- Needed: the upper half of a roller carriage on a curved, level rail. Two a year, used indoors.
- All radii are from the rail's centre. The top of the rail has two tracks: 128 to 138.4 mm and 151.6 to 166 mm.
- Four cam followers run on them: 13 mm across, 10 mm wide over their flanges with a 9 mm ring midway between, studs 13 mm long with a 5 mm plain shank and M5 over the last 7.5 mm. Play to the rail: 0.05 mm.
- The underside rests on a spacer, 0.5 mm above the rail. Two M6 screws come down at radius 145, 5° either side of the middle.
- At each end of travel it stops against a 20 mm washer on radius 145, centred 21° from the carriage's middle.
- Load: 39 N m tipping along the rail, either way, plus 150 N down.

Rollers follow a curve without scrubbing only if their axes point at its centre, so the studs enter radially. The bar is about 14 mm wide, from radius 138 to 152, and carries two rollers on each side. They run at 128.5 to 137.5 and 152.5 to 161.5 mm, inside both tracks.

A 13 mm stud nearly fills the bar, so opposite studs can't share a line. The inner pair sits at 15° and the outer at 11.5°, which leaves at least 3.4 mm between the holes. Each seat is a flat square to its stud.

The ends lie at 17°. From there to the washer's centre is 145 × sin 4° = 10.1 mm, so the end face meets its rim.

Tipping and weight put 0.67 kN on one end's pair, 20 mm beyond the screw. Across the 6.6 mm hole that gives 13,400 / (7.4 × 12.7² / 6) = 67 MPa, comfortable for 6061-T6. It is milled from block, with the seats reamed and tapped in a jig.

The part in FreeCAD (millimetres):

```python
"""Carriage plate."""

import math
import FreeCAD as App
import Part
from FreeCAD import Vector

CLEAR = {3: 3.4, 4: 4.5, 5: 5.5, 6: 6.6, 10: 11}  # clearance holes
RAIL_R = 145
ROLLER_D = 13
ROLLER_PLAY = 0.05
ROLLER_BORE = (5.02, 6)
BAR_IN, BAR_OUT, BAR_ARC, BAR_T, BAR_LIFT = 138, 152, 17, 12.7, 0.5  # the bar's inner and outer radius, half its angle, its thickness, its height above the rail
INNER_ARC = 15
OUTER_ARC = 11.5
CLAMP_ARC = 5


def sin(degrees):
    return math.sin(math.radians(degrees))


def cos(degrees):
    return math.cos(math.radians(degrees))


def polar(r, angle, centre=(0, 0)):
    return centre[0] + r * cos(angle), centre[1] + r * sin(angle)


def both(points):
    """The points and their mirror images across the middle."""
    return [(s * a, b) for a, b in points for s in (-1, 1)]


def through(part, d, points):
    for x, y in points:
        part = part.cut(Part.makeCylinder(d / 2, BAR_T, Vector(x, y, 0)))
    return part


def blind(part, d, depth, origin, outward):
    return part.cut(Part.makeCylinder(d / 2, depth, origin, outward * -1))


CLAMP_SCREWS = both([polar(RAIL_R, 90 - CLAMP_ARC)])
BAR_ROLLERS = [(polar(r, 90 + k * arc), Vector(*polar(way, 90 + k * arc), 0)) for r, arc, way in ((BAR_IN, INNER_ARC, -1), (BAR_OUT, OUTER_ARC, 1)) for k in (-1, 1)]  # seat, axis
ROLLER_Z = ROLLER_D / 2 + ROLLER_PLAY - BAR_LIFT  # their axes, from the face of the bar that lies toward the rail


def bar_corners():
    """The bar's outline about the rail's centre: each roller's seat is a flat, square to the rail's radius."""
    right = [polar(r / cos(at - arc), 90 - at) for r, arc, at in
             ((BAR_IN, INNER_ARC, INNER_ARC / 2), (BAR_IN, INNER_ARC, BAR_ARC), (BAR_OUT, OUTER_ARC, BAR_ARC), (BAR_OUT, OUTER_ARC, OUTER_ARC / 2))]
    return right + [(-x, y) for x, y in right[::-1]]


def roller_seat(part, origin, outward):
    """Feature: a reamed seat for a stud's plain shank, and its thread beyond."""
    part = blind(part, *ROLLER_BORE, origin, outward)
    return blind(part, 5, BAR_OUT - BAR_IN + 1, origin, outward)


def roller_threads(part, y, z):
    """Feature: the bar's four seats, with the rail's centre at y."""
    for (x, out), axis in BAR_ROLLERS:
        part = roller_seat(part, Vector(x, y + out, z), axis)
    return part


def make_carriage_plate():
    """Carries the four rollers that run on top of the rail."""
    corners = [Vector(x, y, 0) for x, y in bar_corners()]
    outline = Part.makePolygon(corners + corners[:1])
    part = Part.Face(outline).extrude(Vector(0, 0, BAR_T))
    part = through(part, CLEAR[6], CLAMP_SCREWS)
    return roller_threads(part, 0, ROLLER_Z)


result = make_carriage_plate()
Part.show(result)
```
